Design the closed end of a two-stage air cylinder in a tool-changing spindle. From its front face, the 85 mm piston rests between 13 and 33 mm and moves 10 mm forward; air at 6 bar reaches the space behind it through the piston rod. The stage in front centres this part with a spigot, 85.9 mm across and 2 mm long, and has a 4.2 mm vent passage at the top, 47.5 mm off the axis. The space ahead of the piston must breathe into that passage, which ends here in an M5 filter. Six M6 bolts, evenly spaced on a 95 mm circle with the vent midway between two of them, clamp both stages together. All of it floats in a 108 mm housing bore. We need 1,500 of these parts a year.

Only the space behind the piston is under pressure, so the barrel and its end are one piece, and no joint there needs a seal. It is turned from 6061-T6 and hard-anodised for the piston seal. At 106 mm outside it stays 1 mm clear of the housing all round.

The bore is 85 mm and ends at 35 mm, 2 mm behind the resting piston. The floor is 7 mm thick. Taken as a plate resting on its rim, it sees 1.24 × 0.6 × 42.5² / 7² = 27 MPa at 6 bar.

At the front, 4 mm of 86 mm bore takes the spigot, and a cone then narrows to 85 mm to lead the seal in.

The vent runs the whole length at the top and is tapped M5 at the rear for the filter. A 9 mm notch, 4 mm deep, joins it to the bore. The spigot covers its first 2 mm, and the rest lets the front space breathe.

The part in build123d (millimetres):

```python
"""Rear barrel."""

from math import cos, radians, sin
from typing import NamedTuple
from build123d import *

EDGE = 0.5
PITCH = {3: 0.5, 4: 0.7, 5: 0.8, 6: 1, 8: 1.25}
REARWARD = (0, 0, 1)
FORWARD = (0, 0, -1)
STROKE = 7.5
RUNNING_GAP = 1.5
BASE_D = 106
BOLT_PCD = 95
FLOAT = 1
BORE = 85
PISTON_STROKE = RUNNING_GAP + FLOAT + STROKE
PISTON_L = 20
BARREL_L = 37
REAR_BARREL_L = 42


class Holes(NamedTuple):
    """A line of a piece's hole table. With a pitch, d and depth are the thread's, and drill is the core hole's depth."""
    name: str
    places: list
    along: tuple
    d: float
    depth: float
    pitch: float = 0
    drill: float = 0
    counterbore: tuple = ()
    countersink: float = 0


def tapped(name, places, along, d, depth, pitch=0, drill=0):
    pitch = pitch or PITCH[d]
    return Holes(name, places, along, d, depth, pitch, drill or depth + 3 * pitch)


def polar(r, angle, z=0):
    return r * cos(radians(angle)), r * sin(radians(angle)), z


def bolt_circle(pcd, count, z=0, start=0):
    return [polar(pcd / 2, start + 360 * k / count, z) for k in range(count)]


def drill(table):
    """Cuts a hole table into the piece that is being built."""
    down = dict(align=(Align.CENTER, Align.CENTER, Align.MAX), mode=Mode.SUBTRACT)
    for h in table:
        with Locations(*[Plane(p, z_dir=-Vector(h.along)) for p in h.places]):
            Cylinder(h.d / 2, h.depth, **down)
            if h.drill > h.depth:
                Cylinder((h.d - h.pitch) / 2, h.drill, **down)
            if h.counterbore:
                Cylinder(h.counterbore[0] / 2, h.counterbore[1], **down)
            if h.countersink:
                Cone(h.d / 2, h.countersink / 2, (h.countersink - h.d) / 2, **down)


class Turned(NamedTuple):
    """A turned shape. Steps are (diameter, to z), or (from diameter, to diameter, to z) for a cone; grooves are (root diameter, from z, to z)."""
    outside: list
    inside: list
    grooves: list = []
    recesses: list = []
    edge: float = EDGE

    def outline(self):
        """(diameter, z) round the half section, rearward along the outside first, with its square edges broken."""
        sides = []
        for steps in (self.outside, self.inside):
            starts = [0, *(step[-1] for step in steps)]
            sides.append([p for z, step in zip(starts, steps) for p in ((step[0], z), (step[-2], step[-1]))])
        points, broken = list(dict.fromkeys(sides[0] + sides[1][::-1])), []
        for before, (d, z), after in zip(points[-1:] + points, points, points[1:] + points[:1]):
            a, b = (Vector((p[0] - d) / 2, p[1] - z) for p in (before, after))
            open_edge = d and ((d, z) in sides[0] or z in (0, self.outside[-1][-1]))
            square = open_edge and abs(a.dot(b)) < 1e-6 and a.cross(b).Z < 0 and min(a.length, b.length) > 1.9 * self.edge
            cuts = [v.normalized() * self.edge for v in (a, b)] if square and self.edge else [Vector()]
            broken += [(round(d + 2 * v.X, 4), round(z + v.Y, 4)) for v in cuts]
        return broken

    def section(self):
        with BuildSketch(Plane.XZ) as half:
            Polygon(*[(d / 2, z) for d, z in self.outline()], align=None)
            for side, grooves in ((Align.MIN, self.grooves), (Align.MAX, self.recesses)):
                for d, start, end in grooves:
                    with Locations((d / 2, start)):
                        Rectangle(d / 2, end - start, align=(side, Align.MIN), mode=Mode.SUBTRACT)
        return half.sketch


ROOM_L, VENT = PISTON_STROKE + PISTON_L, (0, BOLT_PCD / 2)
FRONT_BARREL_HOLES = [Holes("bolts", bolt_circle(BOLT_PCD, 6), REARWARD, 6.4, BARREL_L), Holes("vent", [(*VENT, 0)], REARWARD, 4.2, BARREL_L)]
REAR_BARREL = Turned([(BASE_D, REAR_BARREL_L)], [(BORE + 1, 4), (BORE + 1, BORE, 5.5), (BORE, ROOM_L + 5), (0, REAR_BARREL_L)])
REAR_BARREL_BOLTS = FRONT_BARREL_HOLES[0]._replace(depth=REAR_BARREL_L)
VENT_NOTCH = Holes("vent of the second stage", [(VENT[0], VENT[1] - 1.5, 0)], REARWARD, 9, 4)
BREATHER_HOLE = tapped("vent and breather", [(*VENT, REAR_BARREL_L)], FORWARD, 5, 7, drill=REAR_BARREL_L)  # both stages breathe here
shape = REAR_BARREL
holes = [REAR_BARREL_BOLTS, VENT_NOTCH, BREATHER_HOLE]
flats = None

with BuildPart() as piece:
    revolve(shape.section(), Axis.Z)
    drill(holes)
    if flats:
        across, start, end = flats
        with Locations((0, 0, start)), PolarLocations(across / 2, 2):
            Box(across, 2 * across, end - start, align=(Align.MIN, Align.CENTER, Align.MIN), mode=Mode.SUBTRACT)

result = piece.part
```
